In a cable gland, two rubber rings, one inside the other, are squeezed endways onto a thin cable. A bush at each end must keep the rubber from escaping along the cable. The same piece serves both ends. Heights count from the sealing ring's end face.

- Sealing ring: its mouth is a 45° cone, 14 mm across at the face and 12.2 mm at 0.9 mm deep. The inner ring, 12.2 × 10.5 mm, ends at that depth.
- Lower end: flat seat at the face, round a 12.3 mm bore with a 0.3 mm edge radius.
- Upper end: washer at the face, 12.5 mm bore and 0.8 mm thick, then a nut with a 12.3 mm bore. The 12.3 mm bores centre the bush.
- Cables of 7 to 10.3 mm pass by hand.
- It must not lengthen the ring stack, and must lift out for thicker cables.
- End thrust from the rubber: about 1,800 N.
- −55 to 130 °C. Make 40,000 a year.

The bore is 10.5 mm, which passes a 10.3 mm cable with 0.1 mm a side. Round a 7 mm cable it leaves a 1.75 mm gap, where the bare 12.3 mm bore would leave 2.65 mm.

To add no length, the flange sits wholly inside the ring's mouth: 0.9 mm high, coned at 45° and 13.6 mm across. A 0.2 mm straight rim avoids a feather edge. The flange is weakest where the seat's rounded edge stops supporting it, at 12.9 mm. About 1,350 N acts inside that circle on 0.55 mm of brass, giving 61 MPa of shear, which C360 bears easily.

The 12.1 mm shank runs 0.1 mm clear a side in the 12.3 mm bores. It stands 2.1 mm beyond the flange, enough to pass the washer and enter the nut by 1.3 mm.

Everything is round, so the bush is turned flange outward and parted from bar. Both bore mouths are flared and rounded, so the cable does not catch.

The model, in FreeCAD:

```python
"""Reducing bush, shank up, as at the upper end.

Z = 0 is the flange's face against the inner ring; the sealing ring's end face is at Z = 0.9.
"""

from math import radians, tan

import FreeCAD as App
import Part
from FreeCAD import Vector

EDGE = 0.2
CABLE_BORE = 12.3  # passes a 12 mm cable
MOUTH_R = 0.5
SEAT_R = 0.3  # rounds the bore's mouth at the flange end
RING_BORE = 12.2  # passes a 12 mm cable
SMALL_BORE = 10.5  # inner ring and bushes; passes a 10.3 mm cable
BUSH_D, BUSH_L, FLANGE_T = CABLE_BORE - 0.2, 3, 0.9
FLANGE_D = RING_BORE + 2 * (FLANGE_T - EDGE)  # coned, and sunk in the sealing ring's mouth
BUSH_FLARE, BUSH_CONE = 0.2, 65


def rise(d1, d2, angle=45):
    """Height of a cone between two diameters; the angle counts from the end face."""
    return abs(d1 - d2) / 2 * tan(radians(angle))


BUSH_FLANGE = [
    (RING_BORE, 0),
    (FLANGE_D, FLANGE_T - EDGE),
    (FLANGE_D, FLANGE_T),
]
BUSH_SHANK = [
    (BUSH_D, FLANGE_T),
    (BUSH_D, BUSH_L),
]
BUSH_BORE = [
    (SMALL_BORE + 2 * BUSH_FLARE, 0),
    (SMALL_BORE, BUSH_FLARE, SEAT_R),
    (SMALL_BORE, BUSH_L - rise(0, 2 * BUSH_FLARE, BUSH_CONE), MOUTH_R),
    (SMALL_BORE + 2 * BUSH_FLARE, BUSH_L),
]

contour = BUSH_FLANGE + BUSH_SHANK + BUSH_BORE[::-1]
points = [Vector(d / 2, 0, z) for d, z, *_ in contour]
section = Part.Face(Part.makePolygon(points + points[:1]))
bush = section.revolve(Vector(0, 0, 0), Vector(0, 0, 1), 360)

for d, z, *radius in BUSH_BORE:
    if radius:
        edges = [
            e
            for e in bush.Edges
            if isinstance(e.Curve, Part.Circle)
            and abs(e.Curve.Radius - d / 2) < 1e-4
            and abs(e.Curve.Center.z - z) < 1e-4
        ]
        bush = bush.makeFillet(radius[0], edges)

result = bush
Part.show(result)
```
